The axle carries the two idler discs that tension a robot's rubber track, each on a bearing of 12 mm bore that lies 22 to 30 mm from the track's middle. It crosses 12.3 mm slots in two 4 mm plates standing 29 mm apart, with sleeves filling the rest of the room between the bearings; an M6 jack screw pushes it rearward at the middle, and after tensioning the stack must be clamped from outside alone, because the hull's wall stands 58 mm from the middle on the other side. Belt pull reaches 1,600 N, shared by the discs; each disc's outer face lies at 32 mm with a 24 mm hole and must not creep outward, a washer on the outer bearing sees to this at one end, and 200 axles a year will work in mud and water.

No tool reaches the hull side, so the axle is its own bolt. A 28 mm head sits inboard, and an M8 thread 16 mm deep in the outer end takes the one clamping screw. Stainless 303 turns well and stands the wet.

Behind the head a 16 mm collar bears on the bearing's inner ring. The head itself stays 0.3 mm off the disc, but covers its 24 mm hole and keeps it on. The outer end stops 1 mm inside its bearing, so the screw always clamps the stack and never bottoms on the axle.

A pocket 7 mm wide and 3 mm deep in the middle takes the jack screw's tip, which keeps the axle from turning while it is tightened.

That pocket is the weakest section, with a modulus of about 105 mm³. With the plates clamped, 800 N on a 9.5 mm lever bends it with 7.6 N m, or 72 N/mm².

CAD program (OpenSCAD, mm):

```openscad
// Idler axle. A through bolt with its head toward the hull, so that one screw outside clamps both slots. The jack screw's tip stands in its pocket and keeps it from turning.

$fn = 96;

WHEEL_Y = [22, 32];
AXLE_D = 12;
WHEEL_BEARING = [12, 28, 8];  // 6001
HUB_WASHER_D = 28;
HUB_WASHER_GAP = 0.3;
WHEEL_SPACER_D = 16;
JACK_POCKET = [7, 3];  // diameter, depth
IDLER_HEAD = 3;
IDLER_DRAW = 1;

SCREW_HOLE = [8, 16];  // diameter, depth
HEAD_CHAMFER = 0.3;
END_CHAMFER = 0.5;
eps = 0.01;

seat = WHEEL_Y[0] + WHEEL_BEARING[2];
under = WHEEL_Y[1] + HUB_WASHER_GAP;
d = AXLE_D - 0.02;
head = -under - IDLER_HEAD;
end = seat - IDLER_DRAW;

// Half the section of the turned piece.
module section() {
    polygon([
        [0, head],
        [HUB_WASHER_D / 2 - HEAD_CHAMFER, head],
        [HUB_WASHER_D / 2, head + HEAD_CHAMFER],
        [HUB_WASHER_D / 2, -under],
        [WHEEL_SPACER_D / 2, -under],
        [WHEEL_SPACER_D / 2, -seat],
        [d / 2, -seat],
        [d / 2, end - END_CHAMFER],
        [d / 2 - END_CHAMFER, end],
        [0, end]
    ]);
}

module axle() {
    difference() {
        rotate_extrude() section();

        // clamping screw
        translate([0, 0, end - SCREW_HOLE[1]])
            cylinder(d = SCREW_HOLE[0], h = SCREW_HOLE[1] + eps);

        // jack screw's pocket
        translate([-AXLE_D / 2 - eps, 0, 0])
            rotate([0, 90, 0])
                cylinder(d = JACK_POCKET[0], h = JACK_POCKET[1] + eps);
    }
}

axle();
```
